This is the middle section of a small servo's body, 6.8 mm high between a gear deck above and a cover below. It surrounds the motor and takes away its heat, 1.3 W in steady use. Take x and y from the body's centre and heights from the lower face. The motor is 15.0 mm across, stands at (−11.7, 0) and passes right through. Four 2 mm screws pass at (±18, ±7.7). A potentiometer, 11 mm across with ears reaching y = ±7.1, hangs in from above at (11.25, 0). Below it a board of 21.9 × 17.7 × 0.8 mm, centred on (8.2, 0) with its two outer corners cut off by 5.1 mm, lies at heights 0.8 to 1.6. The deck is located by a lip, 16.7 mm wide, that starts at x = −2.25 and reaches 1.2 mm down into the body, and by a nose that ends at x = 18.65. The cover is located by lugs that reach 0.8 mm up into it, 17.9 mm across their outsides and starting at x = −2.85. A lead's rubber neck, 5.4 mm wide, rises 0.5 mm into the +x end wall. The body drops into an opening of 41.5 × 21 mm. We need 30,000 a year.

Heat decides the material: 6061 aluminium, milled from flat bar and anodised. The motor's pocket is bored to 15.1 mm, so only 0.05 mm a side is left for heat paste, and it has a lead-in at the top, where the motor enters. The outline is 40.9 × 20.3 mm, which leaves 0.3 mm at each end of the opening and 0.35 mm at each side.

The bay for the electronics is 21 × 16.8 mm, with 1.75 mm walls and a 1.85 mm web toward the motor. Its outer corners are cut off at 45° to leave 1.3 mm of metal beside the screw holes. Corner radii of 2.1 mm let a 4 mm cutter finish it. The deck's lip and nose fit it with 0.05 mm a side, as the cover's lugs fit the rebate below.

A rebate, 0.6 mm wider all round and 1.8 mm deep, takes the board with 0.15 mm to spare round its edge. Beside the screws it leaves 0.7 mm, the thinnest wall here. A notch 5.4 mm wide and 0.5 mm deep takes the lead's neck.

The model, in FreeCAD:

```python
"""Middle case. Its lower face is at z = 3.2, as z = 0 is the underside of the cover below it."""

import math

import FreeCAD as App
import Part
from FreeCAD import Vector

LENGTH, WIDTH, CORNER = 40.9, 20.3, 1.1
SEAM_LOW, SEAM_HIGH, EDGE_BREAK = 3.2, 10.0, 0.15
WALL = 1.1
SCREW_PITCH = (36.0, 15.4)
SCREW_HOLE = 2.2
BAY_X, BAY_W, BAY_CORNER, BAY_R = (-2.3, 18.7), 16.8, 4.8, 2.1  # the room for the electronics
REBATE, REBATE_TOP = 0.6, 5.0  # the board's seat
SLIP = 0.05  # a side, round the motor
MOTOR_X = -11.7
MOTOR_D = 15.0
LEAD_Z = 2.3
NECK = (5.4, 2.8)

SCREWS = [(i * SCREW_PITCH[0] / 2, j * SCREW_PITCH[1] / 2) for i in (-1, 1) for j in (-1, 1)]


def lean(height, angle):
    return height * math.tan(math.radians(angle))


def round_uprights(solid, radius):
    return solid.makeFillet(radius, [e for e in solid.Edges if e.BoundBox.ZLength > 0.01])


def bay_corners(grow=0.0):
    """The electronics bay's outline, its corners cut off beside the case screws."""
    x0, x1, y, cut = BAY_X[0] - grow, BAY_X[1] + grow, BAY_W / 2 + grow, BAY_CORNER + 2 * lean(grow, 22.5) * math.cos(math.pi / 4)
    return [(x0, -y), (x1 - cut, -y), (x1, cut - y), (x1, y - cut), (x1 - cut, y), (x0, y)]


def bay(top, grow=0.0):
    points = [Vector(x, y, SEAM_LOW) for x, y in bay_corners(grow)]
    outline = Part.Face(Part.makePolygon(points + points[:1]))
    return round_uprights(outline.extrude(Vector(0, 0, top - SEAM_LOW)), BAY_R + grow)


def seat(x, diameter, mouth, bottom, lead=0.15):
    """A straight bore with a lead-in at its mouth, as the two tools that cut it."""
    r = diameter / 2
    return [
        Part.makeCylinder(r, mouth - bottom, Vector(x, 0, bottom)),
        Part.makeCone(r, r + lead, lead, Vector(x, 0, mouth - lead)),
    ]


height = SEAM_HIGH - SEAM_LOW
case = Part.makeBox(LENGTH, WIDTH, height, Vector(-LENGTH / 2, -WIDTH / 2, SEAM_LOW))
case = round_uprights(case, CORNER)
case = case.makeChamfer(EDGE_BREAK, [e for e in case.Edges if e.BoundBox.ZLength < 0.01])

case = case.cut(bay(SEAM_HIGH))
for x, y in SCREWS:
    case = case.cut(Part.makeCylinder(SCREW_HOLE / 2, height, Vector(x, y, SEAM_LOW)))
for tool in seat(MOTOR_X, MOTOR_D + 2 * SLIP, SEAM_HIGH, SEAM_LOW, 0.3):  # with a lead-in for the motor
    case = case.cut(tool)
case = case.cut(bay(REBATE_TOP, REBATE))
case = case.cut(Part.makeBox(4 * WALL, *NECK, Vector(LENGTH / 2 - 2 * WALL, -NECK[0] / 2, LEAD_Z - NECK[1] / 2)))

result = case.removeSplitter()
Part.show(result)
```
